If a student lets go of a vertical probe tube, this stop near its top must land on a plastic bush and save the probe below. The bush's rim is 20.6 mm inside and 22 outside, with steel spring jaws just beyond it. The stop sits on a 19 mm flange, round a neck 16.2 mm across and 2.6 high, and is kept there by a connector flange, 18 mm across and 1.5 thick, that rests on the neck. A coupling nut 18 mm across comes down to 6.6 mm above the 19 mm flange and must turn freely. The landing force is up to 200 N, in splashes, and ten are made a year.

The stop should land on the bush and leave the steel jaws alone. An outside diameter of 23 mm with 0.5 mm chamfers gives a lower face 22 mm across, which matches the bush's rim.

Acetal takes the knock without marking its neighbours, and is turned from rod.

The floor is 2.5 mm thick with a 16.3 mm hole. On the 2.6 mm neck it is trapped with 0.1 mm of play. When it lands, the connector's flange bears on the floor between 16.3 and 18 mm diameter: 200 N on 46 mm² is 4.4 MPa, which acetal carries easily.

Above the floor an 18.6 mm recess clears both the flange and the coupling nut by 0.3 mm all round. At 8 mm high, the collar covers the nut's lower 1.4 mm. A groove 2 mm wide runs round the outside, and 1.7 mm of wall remains behind it.

CAD program (build123d, mm):

```python
"""Collar."""

from build123d import *

EDGE = 0.5  # chamfer of turned edges
NECK_D = 16.2
NECK_L = 2.6
COLLAR_D, COLLAR_H, COLLAR_GROOVE_W, COLLAR_GROOVE_D = 23, 8, 2, 22
COLLAR_PLAY, COLLAR_RECESS_D = 0.1, 18.6  # the adapter's nut reaches into the recess
BASE = (Align.CENTER, Align.CENTER, Align.MIN)

with BuildPart() as collar:
    Cylinder(COLLAR_D / 2, COLLAR_H, align=BASE)
    chamfer(collar.edges().filter_by(GeomType.CIRCLE), EDGE)
    with Locations((0, 0, COLLAR_H)):
        CounterBoreHole((NECK_D + COLLAR_PLAY) / 2, COLLAR_RECESS_D / 2, COLLAR_H - NECK_L + COLLAR_PLAY)
    with BuildSketch(Plane.XY.offset(COLLAR_H / 2)):
        Circle(COLLAR_D)
        Circle(COLLAR_GROOVE_D / 2, mode=Mode.SUBTRACT)
    extrude(amount=COLLAR_GROOVE_W / 2, both=True, mode=Mode.SUBTRACT)

result = collar.part
```
